A toy quadcopter senses obstacles by infrared echoes at 940 nm. They arrive level, from all sides, below its belly; a single receiver sits inside and looks straight down. This part brings the echoes to it.

On one vertical axis, heights from the floor:
- Receiver: lens 3 mm across, lowest point at z 26.2 mm. Don't touch it.
- Belly: underside at z 15.8 mm, with a round hole of 3.46 mm, 3 mm deep.
- Battery door beside it: lowest face at z 12.8 mm, which blocks the view above that height.
- Feet stand on z 0; stay well clear of the floor.
- Fitted from below; must survive handling by children and not come loose.
- 100,000 pieces a year.

Level light has to turn upward by 90°, from every direction at once. A cone at 45° in the end of a clear rod does that without a mirror coating. In polycarbonate, with an index of 1.58, light is totally reflected beyond 39°, and here it strikes at 45°. PC is also tough enough for a part that hangs out in the open.

The rod is 3.4 mm thick, a little more than the lens. The pit is 1.7 mm deep and lies between z 10.2 and 11.9, wholly below the door. The top ends at z 25.8, 0.4 mm short of the lens.

Below the belly the rod thickens to 4.4 mm. This shoulder stops it at the right height when it is pushed up, and it is cemented in the 3 mm deep hole. The polished mould parts at the shoulder, so the gate and parting line stay on its edge, out of the light's path.

The model, in build123d:

```python
"""Light guide. A clear rod with a 45 degree pit in its lower end; it is cemented into the belly up to its shoulder."""

from build123d import *

BELLY = [(18, 15.8), (27, 17.1), (34, 18.9), (41, 20.8), (50, 22.5), (60, 23.2)]
BOARD_Z = 30.2
RECEIVER_H = 4
GUIDE_D = 3.4
GUIDE_HEAD_D = 4.4
GUIDE_Z = 10.2
GUIDE_SEAT = 3

r, shoulder, top = GUIDE_D / 2, BELLY[0][1], BOARD_Z - RECEIVER_H - 0.4
with BuildPart() as guide:
    with BuildSketch(Plane.XZ):
        Polygon((0, GUIDE_Z + r), (r, GUIDE_Z), (GUIDE_HEAD_D / 2 - 0.1, GUIDE_Z), (GUIDE_HEAD_D / 2, shoulder), (r, shoulder), (r, shoulder + GUIDE_SEAT),
                (r - 0.12, top - 0.3), (r - 0.3, top), (0, top), align=None)
    revolve(axis=Axis.Z)

result = guide.part
```
